Positions are from the motor's mounting face, positive to the rear, in mm.
- Carries the rotor of a servo motor, drives the machine and turns an encoder disc.
- Output: 14 h6, tip at -30, key 5 x 5 x 20 starting 2.5 from the tip, M5 thread 12 deep.
- Seal lip: 15 diameter, near -1.
- Front bearing: bore 15, from 2.5 to 13.5, fixed both ways; a DIN 471 15 x 1 circlip holds its front.
- Rotor core with end rings: bore 17, from 17.5 to 42.5, put on from the rear.
- Rear bearing: bore 12, from 53 to 63.
- Fixed plate with an 11 hole, from 67 to 70.
- Encoder hub: bore 8, on a shim against a stop at 73. One of its set screws bears at 77.3, 90° from the keyway.
- Loads: 196 N radial at -17.5, 69 N axial, 3.0 N m peak, 4500 rpm.
- 12,000 a year.

Everything behind the front bearing goes on from the rear, so the diameters fall that way from one collar: 19.5, 17.1, 16, 12, 10 and 8 mm. The collar stops the front bearing on one side and the rotor on the other, and still comes out of 20 mm bar.

I turn it from C45 and grind the fits between centres. Reliefs 0.25 mm deep let the wheel run out at the shoulders. The core's seat is knurled to 17.1 mm and pressed into the 17 mm bore, which carries the torque without a second key.

The seal's track is induction-hardened. The lip rubs at 3.5 m/s, and C45 as turned has about 200 HB, so the lip would wear a groove and leak. Before grinding, I harden the track from -3 to 0 to at least 45 HRC, and 0.5 mm of that depth must remain after grinding. This covers the lip near -1 and ends 1.4 mm short of the circlip's groove, whose sharp corners could crack in the quench.

The front bearing takes 296 N and the rear one 100 N. Bending is worst in the 14.5 mm relief at the rear end of the front bearing's seat: 100 N x 46 mm gives 15 MPa, and peak torque adds 5 MPa of shear. C45 has ample reserve.

A flat 0.4 mm deep clocks the hub. Between keyway floor and end thread 1.5 mm of steel remains.

The part in CadQuery (millimetres):

```python
"""Shaft."""

import math
import cadquery as cq

FRONT_L = 19
STACK_L = 22
X_STACK = FRONT_L
LEAD_IN = 0.4
FRONT_BEARING = (15, 35, 11)  # 6202
REAR_BEARING = (12, 32, 10)  # 6201
X_FRONT_BEARING, X_REAR_BEARING = 2.5, 53
X_SHOULDER = X_FRONT_BEARING + FRONT_BEARING[2]
CLIP_GROOVE_D = 14.3
CLIP_GROOVE_W = 1.1
SHEET = 0.5
SHAFT_D, SHAFT_OUT = 14, 30  # shaft end 14 h6
KEY_W = 5
KEY_DEPTH = 3
KEY_L = 20
KEY_FROM_TIP = 2.5
END_TAP, END_TAP_L, END_CORE, END_DRILL_L = 5, 12, 4.2, 15
FRONT_JOURNAL, REAR_JOURNAL = 15.01, 12.01  # k5; the seal's track, from -3 to 0, is induction-hardened to at least 45 HRC before grinding
SHOULDER_D, CORE_SEAT_D, NECK_D, STEP_D, TAIL_D = 19.5, 17.1, 16, 10, 7.99  # the core's seat is knurled, the tail 8 g5
X_JOURNAL, X_TAIL, X_TAIL_END = -4.5, 73, 82.5
FLAT_DEPTH = 0.4
FLAT_L = 3.6
FLAT_R = 2
RELIEF_W, RELIEF_H = 1.5, 0.25
ROW_SHEETS = 21  # the rotor core is two rows of 21 sheets
ROW_L = ROW_SHEETS * SHEET
X_MIDDLE = X_STACK + STACK_L / 2
X_ROTOR, X_ROTOR_END = X_MIDDLE - ROW_L, X_MIDDLE + ROW_L
BALANCE_T = 2
HUB_BORE = 8
SHIM_T = 1
X_HUB = X_TAIL + SHIM_T
SET_SCREW_AT = 3.3


def turned(*points):
    """A solid from points (r, z), revolved about z."""
    return cq.Workplane("XZ").polyline(points).close().revolve(360, (0, 0), (0, 1))


def band(r0, r1, z0, z1):
    return turned((r0, z0), (r1, z0), (r1, z1), (r0, z1))


def drilled(d, depth, thread, thread_depth):
    """A blind hole from z = 0 downward, with the drill's point; a thread stands at its major diameter."""
    return turned((0, 0), (thread / 2, 0), (thread / 2, -thread_depth), (d / 2, -thread_depth),
                  (d / 2, -depth), (0, -depth - d / 2 / math.tan(math.radians(70))))


def centre(r):
    """A 60 degree centre from z = 0 downward."""
    return turned((0, 0), (r, 0), (0, -r * math.sqrt(3)))


def shaft_steps():
    """(diameter, from, to) along the shaft, measured from the mounting face."""
    seat_from, seat_to = X_ROTOR - BALANCE_T, X_ROTOR_END + BALANCE_T + 1
    journal_to = X_REAR_BEARING + REAR_BEARING[2] + 0.5
    stations = [-SHAFT_OUT, X_JOURNAL, X_SHOULDER, seat_from, seat_to, X_REAR_BEARING, journal_to, X_TAIL, X_TAIL_END]
    sizes = [SHAFT_D, FRONT_JOURNAL, SHOULDER_D, CORE_SEAT_D, NECK_D, REAR_JOURNAL, STEP_D, TAIL_D]
    return list(zip(sizes, stations, stations[1:]))


def shaft_grooves():
    """(floor diameter, from, to): the circlip's groove and the reliefs for the grinding wheel."""
    relief = 2 * RELIEF_H
    return [(SHAFT_D - relief, X_JOURNAL - RELIEF_W, X_JOURNAL), (CLIP_GROOVE_D, X_FRONT_BEARING - CLIP_GROOVE_W, X_FRONT_BEARING),
            (FRONT_BEARING[0] - relief, X_SHOULDER - RELIEF_W, X_SHOULDER), (REAR_BEARING[0] - relief, X_REAR_BEARING, X_REAR_BEARING + RELIEF_W), (HUB_BORE - relief, X_TAIL, X_TAIL + RELIEF_W)]


steps, outline = shaft_steps(), []
for d, start, end in steps:  # each step has a lead-in on the side from which its part goes on
    r = d / 2
    outline += [(r - LEAD_IN, start), (r, start + LEAD_IN), (r, end)] if end <= X_SHOULDER else [(r, start), (r, end - LEAD_IN), (r - LEAD_IN, end)]

shaft = turned((0, -SHAFT_OUT), *outline, (0, X_TAIL_END))
for d, start, end in shaft_grooves():
    shaft = shaft.cut(band(d / 2, d / 2 + 1, start, end))

keyway = (
    cq.Workplane("YZ", origin=(SHAFT_D / 2, 0, KEY_FROM_TIP + KEY_L / 2 - SHAFT_OUT))
    .slot2D(KEY_L, KEY_W, 90)
    .extrude(-KEY_DEPTH)
)
# flat that clocks the disc's hub
flat = (
    cq.Workplane("YZ", origin=(0, TAIL_D / 2 - FLAT_DEPTH + FLAT_R, X_HUB + SET_SCREW_AT))
    .slot2D(FLAT_L + 2 * FLAT_R, 2 * FLAT_R, 90)
    .extrude(TAIL_D, both=True)
)
# end thread with its centre
end_thread = (
    drilled(END_CORE, END_DRILL_L, END_TAP, END_TAP_L)
    .union(centre(3))
    .rotate((0, 0, 0), (1, 0, 0), 180)
    .translate((0, 0, -SHAFT_OUT))
)
shaft = (
    shaft.cut(keyway)
    .cut(flat)
    .cut(end_thread)
    .cut(centre(1.5).translate((0, 0, X_TAIL_END)))  # centre for grinding
)

result = shaft
```
